A power module slides rear first into a steel bay and must not rattle under its roof.

- Place: on the module's flat steel cover, 80 mm wide. Measure from the middle of the cover's front edge.
- Gap between cover and bay roof: 0.8 mm with the module on the bay's floor.
- Keep clear of a window, 13 x 19 mm, centred 31 mm behind the front edge and 12 mm left of the middle.
- Two glide pads, 5 x 6 mm and 0.2 mm thick, go on top, where it enters the bay first.
- It must survive repeated sliding, and must not need a tool to fit.
- Volume: 20,000 a year.

Something soft has to fill 0.8 mm and still let the module slide. I use foam 1 mm high with adhesive below and a slick skin above, cut on a steel-rule die. With the 0.2 mm pads it stands 1.2 mm high, so the roof squeezes it by 0.4 mm at the pads and 0.2 mm elsewhere.

The outline is a U, 38 x 30 mm, with bars 5 mm wide. Its two arms point to the rear, along the direction of sliding, and leave 28 mm between them, so the 13 mm window stays clear. Each arm's end is as wide as a glide pad, which covers the edge that enters the bay first.

Corners have a radius of 0.4 mm, which the bent steel rule can form.

The part in OpenSCAD (millimetres):

```openscad
/*
Fan surround. The soft foam U on the cover, faced with a slick skin, which takes up the play under the bay's roof.

The origin is the middle of the U's front edge, and +Y points to the rear. It goes 2 mm behind the cover's front edge and 12 mm left of the middle, in line with the window.
*/

$fn = 96;

SURROUND_W = 38;
SURROUND_L = 30;
SURROUND_BAR = 5;
SURROUND_H = 1;
DIE_R = 0.4;
SURROUND_HALF = [
    [SURROUND_W / 2, 0],
    [SURROUND_W / 2, SURROUND_L],
    [SURROUND_W / 2 - SURROUND_BAR, SURROUND_L],
    [SURROUND_W / 2 - SURROUND_BAR, SURROUND_BAR]
];
SURROUND_OUTLINE = concat(
    SURROUND_HALF,
    [for (i = [len(SURROUND_HALF) - 1 : -1 : 0]) [-SURROUND_HALF[i][0], SURROUND_HALF[i][1]]]
);

module surround() {
    linear_extrude(SURROUND_H)
        // Round the outer corners, then the inner ones
        offset(r = DIE_R) offset(r = -2 * DIE_R) offset(delta = DIE_R)
            polygon(SURROUND_OUTLINE);
}

surround();
```
